Lay out the plate that carries a cart's electrics. It lies flat on the floor of a sheet box, with 354 x 534 mm free, so nothing may stand out beneath. Four M6 studs come up through it, at x -136 and 74, y ±247 from the middle.

The units have 3 mm lugs for M4 x 10 screws, one at each end. Sizes are width x length, with the screw spacing:
- four servo drives, 46 x 126, 138
- two controllers and a converter 46, a radio receiver 36 and seven modules 22.5 wide, all 104 long, 116
- two contactors 48 and a relay 24 wide, 66 long, 78
- a fuse holder, 30 x 72, 84
- a terminal rail, 50 x 200, and a terminal block, 34 x 200, both 212

A circuit board stands on M3 spacers at 120 x 60, with 6 mm studs. The drives need help with their heat. 120 a year.

Nothing can stand out below, so every screw needs its thread in the plate. An M4 x 10 screw through a 3 mm lug goes in 7 mm, and the spacers' studs go in 6, so the plate is 8 mm thick. I make it of aluminium, which spreads the drives' heat and weighs about 4 kg.

It measures 344 x 528 mm, which leaves 5 mm or less to the box's bends on each edge. The units stand in rows across it, in the order the current flows: contactors and fuse holder at one end, then the terminal block, the four drives side by side, the controllers with their modules, and the board. Along the edges stand the terminal rail, the converter and the radio receiver.

That makes 42 holes tapped M4 and four tapped M3. They are drilled in a jig, since a laser-cut hole is too rough for small threads. The outline and the four 8 mm holes for the studs are laser cut.

The part in CadQuery (millimetres):

```python
"""Mounting plate."""

import cadquery as cq

MOUNT_X = (-136, 74)
MOUNT_Y = 247
MOUNT_HOLE = 8
PANEL_W, PANEL_L, PANEL_T = 344, 528, 8
LUG_REACH = 6
SLICE_X = -57
SLICE_W = 22.5
SLICE_PITCH = 23
SLICES = {"Safety relay module": (0, 1), "Speed monitor": (2, 3), "Safety input module": (4, 5), "Edge evaluator": (6,)}  # the safety controller's modules, in a row beside it
DEVICES = {"Traction drive": ([(-84, -42), (84, -42)], 46, 126, 80), "Steering drive": ([(-28, -42), (28, -42)], 46, 126, 70),
           "Vehicle controller": ([(-146, 105)], 46, 104, 80), "Radio receiver": ([(-146, -170)], 36, 104, 50), "Converter": ([(-146, -38)], 46, 104, 70),
           "Safety controller": ([(-92, 105)], 46, 104, 80), **{name: ([(SLICE_X + SLICE_PITCH * n, 105) for n in slots], SLICE_W, 104, 80) for name, slots in SLICES.items()},
           "Signal terminal rail": ([(145, 145)], 50, 200, 50),
           "Contactor": ([(34, -214), (-42, -214)], 48, 66, 70), "Precharge relay": ([(-4, -214)], 24, 66, 40), "Fuse holder": ([(112, -214)], 30, 72, 40)}
TERMINAL_Y = -145
TERMINAL_L = 200
BOARD_X = -20
BOARD_Y = 218
BOARD_HOLES = (120, 60)

MOUNTS = [(x, s * MOUNT_Y) for x in MOUNT_X for s in (-1, 1)]
DEVICE_SCREWS = [(x, y + s * (length / 2 + LUG_REACH)) for places, _, length, _ in DEVICES.values() for x, y in places for s in (-1, 1)] + [(s * (TERMINAL_L / 2 + LUG_REACH), TERMINAL_Y) for s in (-1, 1)]

result = (
    cq.Workplane("XY")
    .box(PANEL_W, PANEL_L, PANEL_T, centered=(True, True, False))
    .edges("|Z")
    .fillet(5)
    .faces(">Z")
    .workplane(origin=(0, 0, PANEL_T))
    .pushPoints(MOUNTS)
    .hole(MOUNT_HOLE)
    .faces(">Z")
    .workplane(origin=(0, 0, PANEL_T))
    .pushPoints(DEVICE_SCREWS)
    .hole(4)
    .faces(">Z")
    .workplane(origin=(BOARD_X, BOARD_Y, PANEL_T))
    .rarray(*BOARD_HOLES, 2, 2)
    .hole(3)
)
```
